- Needed: 200,000 a year, from a shop without a forge.
- Job: carry a 17 mm h7 conveyor shaft in a ball bearing and lock onto it with a hand key, in both directions of rotation.
- Datums: shaft axis and balls' plane.
- Balls: eight of 6.747 mm on a 28.5 mm pitch circle; the outer groove's floor is 35.257 mm across; total radial play 0.02.
- Seal lips, 23.6 mm free bore, rub between 5.6 and 6.0 mm each side of the plane.
- Flinger collars, 23.91 mm bore, are pressed on from each end and sit between 6.6 and 8.4 mm.
- The cage's bore is 25 mm.
- The housing's front face lies 10.4 mm from the plane beside the shaft; the key must pass in front of it.
- Ends: at most 17 mm in front, 13 behind.
- Load: 4 kN radial at rest, 2.5 kN on the worst ball; 600 N along the shaft.

The ring needs a hard raceway and threads that don't crack. 100Cr6 turned from tube gives both: it is tapped soft, then hardened by induction only round the raceway, and ground.

A 24 mm outside suits lips and collars, and leaves 3.5 mm of wall over the bore, or 4.4 turns of M5 × 0.8 thread. Under the raceway 2.4 mm remains.

The two tapped holes lie 12.2 mm in front of the balls' plane, so a 2.5 mm key just passes the housing. That makes the front end 15.9 mm long, with 1.2 mm of steel beyond the holes. The back carries no screws, so it can be shorter, at 11.5 mm.

The holes are 120° apart, so the screws press the shaft against the far side of the bore. At 3 N m each gives 3,000 N; three contacts at a friction of 0.1 hold 900 N against the 600 asked. Chamfers of 0.3 mm lead collars and lips on.

CAD program (CadQuery, mm):

```python
"""Inner ring. Sleeve with an off-centre raceway and two tapped holes in its long end."""

import cadquery as cq

BORE, INNER_D, INNER_W, SHORT_END = 17, 24, 27.4, 11.5  # ISO 9628 bore for an h7 shaft
LONG_END = INNER_W - SHORT_END
CHAMFER = 0.3
BALL_D = 6.747
PITCH_D = 28.5
RACE_R = 3.5
PLAY = 0.02
INNER_RACE = (PITCH_D - BALL_D - PLAY / 2) / 2 + RACE_R  # radius at which the raceway's arc is centred
SCREW_D = 5
SCREW_L = 5
SCREW_Z, SCREW_AT, SCREW_TOP = LONG_END - 3.7, (65, 185), BORE / 2 + SCREW_L + 0.1  # the key passes the housing's face


def screw_hole(angle):
    return (
        cq.Workplane("YZ", origin=(SCREW_TOP, 0, SCREW_Z))
        .circle(SCREW_D / 2)
        .extrude(-BORE / 2)
        .rotate((0, 0, 0), (0, 0, 1), angle)
    )


raceway = cq.Workplane("XZ").moveTo(INNER_RACE, 0).circle(RACE_R).revolve(360, (0, 0), (0, 1))

ring = (
    cq.Workplane("XY", origin=(0, 0, -SHORT_END))
    .circle(INNER_D / 2)
    .circle(BORE / 2)
    .extrude(INNER_W)
    .edges("%CIRCLE")
    .chamfer(CHAMFER)
    .cut(raceway)
)
for angle in SCREW_AT:
    ring = ring.cut(screw_hole(angle))

result = ring
```
